Please design the piece that bolts under a longboard deck and carries its steering parts. Datum: deck face z = 0, with x = 0 at the middle of the 63.5 mm screw pattern.

- No. 10 screws, 41.3 × 54.0 and 41.3 × 63.5 mm; nuts turned by a 3/8 in socket.
- The steering axis falls at 45° toward +x through S (x 6, z 45.5).
- A 3/8 in bolt crosses it squarely at S. Its head, 14.3 mm across flats, has its underside 37 mm below S. Splines, 9.68 mm mean, cover the next 10 mm. It mustn't turn.
- A 25 mm rubber ring rests round the bolt, 16.5 mm below S.
- A round-bottomed cup, 16.3 mm outside, is centred 44 mm down the axis, mouth at 38 mm.
- The hanger above swings 33° each way.

A landing puts 3,800 N on the ring and 2,500 N into the cup. Outdoor use; 60,000 a year. Our castings turn porous above 10 mm.

At 60,000 a year a die with slides pays for itself, so this is a pressure die casting in A380, powder coated. Only the deck face, ring seat, holes and two slanted bores are machined.

A tower carries the bolt and a lower housing the cup, with a valley between them. The tower's shoulders fall away at the sides to let the hanger swing. All three are hollow from below. The die's slides core both bores, at about 9 and 15.4 mm, and leave the machining only to finish them: cast solid, the tower would be about 23 mm through there and turn porous. The bolt's core comes in from below, as from above it would cross the cup's. Round it the casting is about 8.5 mm thick at the sides and just under 10 mm at the front, under the porosity limit.

The bolt has 20.5 mm of 9.6 mm bore, which its splines grip. Its head lies in a channel whose drafted walls are 14.7 to 15.3 mm apart there, too close for a 14.3 mm hexagon to turn. The cup's bore is 16 mm, for a push fit.

The flange is 55 mm wide and about 5 mm thick, with eight 5.2 mm holes. The 26.5 mm tower leaves 7.4 mm from screw centre to wall for the socket. The landing load still needs a test.

The part in build123d (millimetres):

```python
"""Baseplate."""

from functools import cache
from math import radians, tan
from build123d import *

ROUND = 0.5523  # fullness of a corner that is a quarter ellipse; 1 is nearly square
DRAFT = 2
FAR = 60  # carries a cut clear of the piece
UP = (Align.CENTER, Align.CENTER, Align.MIN)
PIVOT_ANGLE = 45
STEERING = Location((6, 0, 45.5), (0, PIVOT_ANGLE, 0))
BUSHING_H = 15
PRELOAD = 1.25  # squeeze of the rubber ring when fitted, about 800 N
CUP_X, CUP_D, CUP_CHAMFER = 38, 16, 0.7
BALL_X = 44
CUP_DEPTH = BALL_X - CUP_X
CUP = STEERING * Location((BALL_X, 0, 0), (0, -90, 0))
SEAT_RING_D = 31
WEB_T = 5.5
WASHER_Z = WEB_T / 2 + BUSHING_H - PRELOAD
TOWER_Z = -WASHER_Z
HEAD_Z = -37
KINGPIN_BORE = 9.6
BORE_CHAMFER = 0.5
FLANGE_W, FLANGE_T = 55, 5.2
SIDE_DRAFT, FLANGE_CROWN = 1, 0.4  # flange and valley fall away from the middle, as the die opens sideways
FLANGE_FRONT, FLANGE_BACK = (-39.5, -37), (51, 37.5)  # x in the middle, x at the corners
FLANGE_FRONT_R, FLANGE_BACK_R = 7, 4
HOLE_D, HOLE_ROWS, OLD_SCHOOL, NEW_SCHOOL = 5.2, 41.3, 63.5, 54  # both deck patterns, for No. 10 screws
SCALLOP_L, SCALLOP_W, SCALLOP_DEPTH, SCALLOP_SLOPE = 34.5, 6.5, 1.2, 55
TOWER_W, TOWER_LEAN = 26.5, 0.5  # leaves room for a 3/8 in socket beside it, on the deck nuts
HOUSING_W, WAIST_X = 24, 5
BODY_ROWS = (  # height, front end, length of its rounding, back end, length of its rounding
    (2, -40, 3.5, 50.5, 4.5),
    (8, -39.5, 4.5, 50, 5.5),
    (14, -38, 6.5, 49, 6.5),
    (20, -35.5, 9, 47.5, 8),
    (26, -31.5, 11.5, 44.5, 10),
    (32, -27, 14, 40, 11.5),
    (38, -21, 16, 35, 12),
    (44, -14, 17, 30, 12),
    (50, -7, 14, 25, 12),
)
BROWS = ((0, 11.5), (7, 9), (14, -3))  # y and x where the bushing face falls into the valley: its corners leave the hanger room to lean
CUP_FACE_Z = -8.5  # where the cup face does
STOCK = 0.6  # on faces that are machined, and on the diameters of the cored bores
VALLEY, VALLEY_WAY = ((4.3, 20), (7.8, 13.7), (15.5, 10.3)), (0.4, -1)
ROOT_R, RIM_R, EDGE_R, DECK_CHAMFER = 2.5, 1.5, 1.2, 0.8
CHANNEL_W, MOUTH_R = 16.2, 1.2  # its walls stop the kingpin's head from turning
HEAD_PAD_D, HEAD_PAD_H = 14, 0.8  # seats the head clear of the roof's fillets
HOLLOW_WALL, HOLLOW_LEAN, HOLLOW_R = 4, 0.5, 1.5
HOLLOW_ROOF = ((44, 3.5), (29, 3.5), (23, 6), (4, 6))


def side(x, z):
    """A point of the steering frame, in the side view of the baseplate."""
    point = (STEERING * Pos(x, 0, z)).position
    return Vector(point.X, point.Z)


def corner(start, apex, end, fullness):
    """Control points of a rounded corner from start to end, drawn toward the apex."""
    start, apex, end = Vector(start), Vector(apex), Vector(end)
    return [start, start + (apex - start) * fullness, end + (apex - end) * fullness, end]


def two_halves(plane, upper, lower):
    """A section for a loft, from two chains of Bezier curves; the lower is mirrored in the x axis."""
    mirrored = [[(p.X, -p.Y) for p in map(Vector, curve[::-1])] for curve in lower[::-1]]
    return plane * Face(Wire([Edge.make_bezier(*curve) for curve in upper + mirrored]))


def body_plan(z, front, nose, back, tail):
    """Outline of tower and pivot housing at one height."""
    wide, narrow = (w / 2 - z * tan(radians(lean)) for w, lean in ((TOWER_W, TOWER_LEAN), (HOUSING_W, DRAFT)))
    half = [
        corner((front, 0), (front, wide), (front + nose, wide), ROUND),
        [(front + nose, wide), (WAIST_X, wide), (WAIST_X, narrow), (back - tail, narrow)],
        corner((back - tail, narrow), (back, narrow), (back, 0), ROUND),
    ]
    return two_halves(Plane.XY.offset(z), half, half)


def flange_plan():
    with BuildSketch() as plan:
        with BuildLine():
            back, front = (ThreePointArc((edge, -y), (middle, 0), (edge, y)) for (middle, edge), y in ((FLANGE_BACK, FLANGE_W / 2), (FLANGE_FRONT, -FLANGE_W / 2)))
            Line(back @ 1, front @ 0)
            Line(front @ 1, back @ 0)
        make_face()
        fillet(plan.vertices().group_by(Axis.X)[-1], FLANGE_BACK_R)
        fillet(plan.vertices().group_by(Axis.X)[0], FLANGE_FRONT_R)
    return plan.sketch


def hole_places():
    along = (-OLD_SCHOOL / 2, OLD_SCHOOL / 2 - NEW_SCHOOL, NEW_SCHOOL - OLD_SCHOOL / 2, OLD_SCHOOL / 2)
    return [(x, row * HOLE_ROWS / 2) for row in (-1, 1) for x in along[::-row]]


def channel():
    """Room for the kingpin's head, which runs on as a hollow under the tower, valley and housing."""
    back, below = KINGPIN_BORE / 2 + HOLLOW_WALL, -FLANGE_T
    roof = (*HOLLOW_ROOF, side(back + HOLLOW_LEAN, TOWER_Z - HOLLOW_WALL - HOLLOW_LEAN), side(back, HEAD_Z + HEAD_PAD_H))
    mouth = side(-TOWER_W, HEAD_Z + HEAD_PAD_H)
    with BuildPart() as core:
        with BuildSketch(Plane.XZ) as profile:
            Polygon((-FAR, below), (HOLLOW_ROOF[0][0] + 1, below), *roof, mouth, (-FAR, mouth.Y), align=None)
            fillet([profile.vertices().sort_by_distance(point)[0] for point in roof], HOLLOW_R)
        extrude(amount=CHANNEL_W, both=True)
        with BuildSketch(Plane.YZ):
            Trapezoid(CHANNEL_W + 2 * FAR * tan(radians(DRAFT)), 2 * FAR, 90 - DRAFT)
        extrude(amount=2 * FAR, both=True, mode=Mode.INTERSECT)
        along = core.edges().filter_by(Axis.Y, reverse=True)
        fillet(along.filter_by(lambda edge: edge.center().Z > below + 1 and edge.center().X > mouth.X), EDGE_R)
        with Locations(STEERING * Pos(0, 0, HEAD_Z)):
            Cone(HEAD_PAD_D / 2, HEAD_PAD_D / 2 + HEAD_PAD_H, HEAD_PAD_H + 0.1, align=UP, mode=Mode.SUBTRACT)
    return core.part


def scallops():
    """The shallow dip in each edge of the flange."""
    with BuildPart() as dips:
        with BuildSketch(Plane.XY.rotated((-SIDE_DRAFT, 0, 0)).moved(Pos(0, FLANGE_W / 2, FLANGE_T - FLANGE_CROWN - SCALLOP_DEPTH))):
            RectangleRounded(SCALLOP_L, 2 * SCALLOP_W, SCALLOP_W - 1)
        extrude(amount=2 * SCALLOP_DEPTH, taper=-SCALLOP_SLOPE)
        fillet(dips.faces().sort_by(Axis.Z)[0].edges(), ROOT_R)
        mirror(about=Plane.XZ)
    return dips.part


def saddle(y, brow):
    """Bushing face, shoulder, valley and cup face, at one distance from the middle."""
    top = TOWER_Z + STOCK
    faces = Wire.make_polygon([side(CUP_X, CUP_FACE_Z), side(CUP_X, FAR), side(-FAR, FAR), side(-FAR, top), side(brow, top)], close=False)
    valley = Edge.make_spline([*VALLEY, faces @ 0], [VALLEY_WAY, faces % 0])
    shoulder = Edge.make_spline([faces @ 1, valley @ 0], [faces % 1, valley % 0])
    return Plane.XZ.offset(y) * Pos(0, -y * tan(radians(DRAFT))) * Face(Wire([*faces.edges(), shoulder, valley]))


@cache
def baseplate_casting():
    with BuildPart() as plate:
        # Tower and pivot housing, blended into the flange
        loft([body_plan(*row) for row in BODY_ROWS])
        with BuildSketch(Plane.YZ):
            with BuildLine():
                top = ThreePointArc((-FLANGE_W, FLANGE_T - 4 * FLANGE_CROWN), (0, FLANGE_T), (FLANGE_W, FLANGE_T - 4 * FLANGE_CROWN))
                Polyline(top @ 1, (FLANGE_W, 0), (-FLANGE_W, 0), top @ 0)
            make_face()
        extrude(amount=2 * FLANGE_W, both=True)
        fillet(plate.edges(Select.NEW), ROOT_R)
        extrude(flange_plan(), FAR, taper=DRAFT, mode=Mode.INTERSECT)
        # Bushing face, valley and cup face
        half = loft([saddle(*brow) for brow in BROWS], mode=Mode.PRIVATE)
        add(half + half.mirror(Plane.XZ), mode=Mode.SUBTRACT)
        fillet(plate.edges(Select.NEW).filter_by(lambda edge: edge.geom_type != GeomType.LINE and abs(edge.center().Y) > 1), RIM_R)
        # Scallops, and the round edge of the flange
        add(scallops(), mode=Mode.SUBTRACT)
        fillet(plate.edges(Select.NEW).filter_by(lambda edge: abs(edge.center().Y) < FLANGE_W / 2 - 0.4), ROOT_R)
        fillet(plate.edges().filter_by(Axis.X).filter_by(lambda edge: edge.center().Z > 1 and abs(edge.center().Y) > FLANGE_W / 2 - 0.4), EDGE_R)
        # Channel, with a round mouth
        add(channel(), mode=Mode.SUBTRACT)
        fillet(plate.edges(Select.NEW).filter_by(lambda edge: edge.center().Z > 0.5), MOUTH_R)
        # Bores, cored so that the metal round them doesn't turn porous; drawn without draft
        with Locations(STEERING * Pos(0, 0, HEAD_Z)):
            Cylinder((KINGPIN_BORE - STOCK) / 2, -HEAD_Z, align=UP, mode=Mode.SUBTRACT)
        with Locations(CUP):
            add(cup_bore(CUP_D - STOCK), mode=Mode.SUBTRACT)
    return plate.part


def cup_bore(d):
    """A round-bottomed plug, from a radius below the centre of the pivot's ball up to the cup face."""
    with BuildPart() as plug:
        with BuildSketch(Plane.XZ):
            with BuildLine():
                Polyline((0, -d / 2), (0, CUP_DEPTH), (d / 2, CUP_DEPTH), (d / 2, 0))
                RadiusArc((d / 2, 0), (0, -d / 2), d / 2)
            make_face()
        revolve(axis=Axis.Z)
    return plug.part


def bore_lead():
    """Cast chamfer that clears the radius under the kingpin's head."""
    r = KINGPIN_BORE / 2
    return Cone(r + 3 * BORE_CHAMFER, r - BORE_CHAMFER, 4 * BORE_CHAMFER, mode=Mode.PRIVATE)


with BuildPart() as plate:
    add(baseplate_casting())
    extrude(offset(flange_plan(), -DECK_CHAMFER, mode=Mode.PRIVATE), FAR, taper=-45, mode=Mode.INTERSECT)
    with Locations(*hole_places()):
        Hole(HOLE_D / 2)
    with Locations(STEERING * Pos(0, 0, HEAD_Z)):
        Cylinder(KINGPIN_BORE / 2, -HEAD_Z, align=UP, mode=Mode.SUBTRACT)
        add(bore_lead(), mode=Mode.SUBTRACT)
    with Locations(STEERING * Pos(0, 0, TOWER_Z)):
        Cylinder(SEAT_RING_D / 2, 2 * STOCK, align=UP, mode=Mode.SUBTRACT)
    with Locations(CUP):
        add(cup_bore(CUP_D), mode=Mode.SUBTRACT)
        with Locations((0, 0, CUP_DEPTH - CUP_CHAMFER)):
            Cone(CUP_D / 2, CUP_D / 2 + 2 * CUP_CHAMFER, 2 * CUP_CHAMFER, align=UP, mode=Mode.SUBTRACT)

result = plate.part
```
